Please design the piece that closes each end of the robot's water header, stands it on the hull and holds one end of the hose-release rail.

Take the header's axis as datum, y to the rear and z up. The header is stainless tube, 165.1 outside and 152.4 inside. Below it a foot plate, 200 long in y and centred, has its top at z = -130.5. The rail is a folded stainless channel that ends against this piece's inner face. It spans y = 87 to 217, with its underside at z = 67 and its top at 113.

Water stands at 1.6 MPa, and at 2.4 in the proof test. The robot also drags its hoses by the header, with 10 kN to the rear shared by both ends. The rail bears only hand forces. It is wet in service. Forty a year.

One flat plate can do all three jobs, so I cut it from 12.7 mm stainless 304 and weld it to tube, foot and rail. There is nothing to fold or machine.

Pressure sets the thickness. As a simply supported disc, the plate bears 1.24 × 2.4 × (76.2 / 12.7)² = 107 MPa in the proof test. Towing adds little: 5 kN at 130 mm on a section 190 wide makes 9 MPa.

The body is 190 wide, which leaves about 12 mm round the tube for its weld and 5 mm on the foot at each end. The upper front corner follows the tube with a radius of 94. To the rear an arm reaches y = 222, just past the rail. It covers z = 59 to 95 at its tip, so the rail's underside and lower walls can be welded to it. The arm deepens toward its root.

CAD program (FreeCAD, mm):

```python
"""Header end, drawn flat about the header's axis: x here is the brief's y, to the rear, y is its z, up, and z is the plate's thickness."""

import FreeCAD as App
import Part
from FreeCAD import Vector
from math import sin, tan

SHEET = 4.76
WALL = 9.53
HEAVY = 12.7
HULL_Y = 1290
HULL_TOP = 620
INLET_Z = 760
PLUNGER_IN = 57
GUIDE_BUSH = (12, 18, 1, 6)
GUIDE_Z = 827
HEADER_Y = 1010


def outline(points):
    """A face from corners (x, y), or (x, y, radius) where one is rounded."""
    runs = []
    for before, p, after in zip([points[-1], *points], points, [*points[1:], points[0]]):
        corner = Vector(p[0], p[1], 0)
        a = (Vector(before[0], before[1], 0) - corner).normalize()
        b = (Vector(after[0], after[1], 0) - corner).normalize()
        half = a.getAngle(b) / 2
        r = p[2] if len(p) > 2 else 0
        if r:
            middle = (a + b).normalize()
            runs.append([corner + a * (r / tan(half)), corner + middle * (r / sin(half) - r), corner + b * (r / tan(half))])
        else:
            runs.append([corner])
    edges = []
    for run, following in zip(runs, [*runs[1:], runs[0]]):
        if len(run) > 1:
            edges.append(Part.Arc(*run).toShape())
        if (run[-1] - following[0]).Length > 1e-6:
            edges.append(Part.LineSegment(run[-1], following[0]).toShape())
    return Part.Face(Part.Wire(edges))


GUIDE_REAR = HULL_Y - PLUNGER_IN - SHEET - GUIDE_BUSH[2]


def make_header_end():
    # its arm carries the rail of the hose releases
    drop, reach, arm = HULL_TOP + WALL - INLET_Z, GUIDE_REAR - HEADER_Y + 5, GUIDE_Z - INLET_Z - 8
    face = outline([(-95, drop), (95, drop), (95, arm - 20, 10), (reach, arm, 4), (reach, 95, 4), (-95, 95, 94)])
    return face.extrude(Vector(0, 0, HEAVY))


result = make_header_end()
Part.show(result)
```
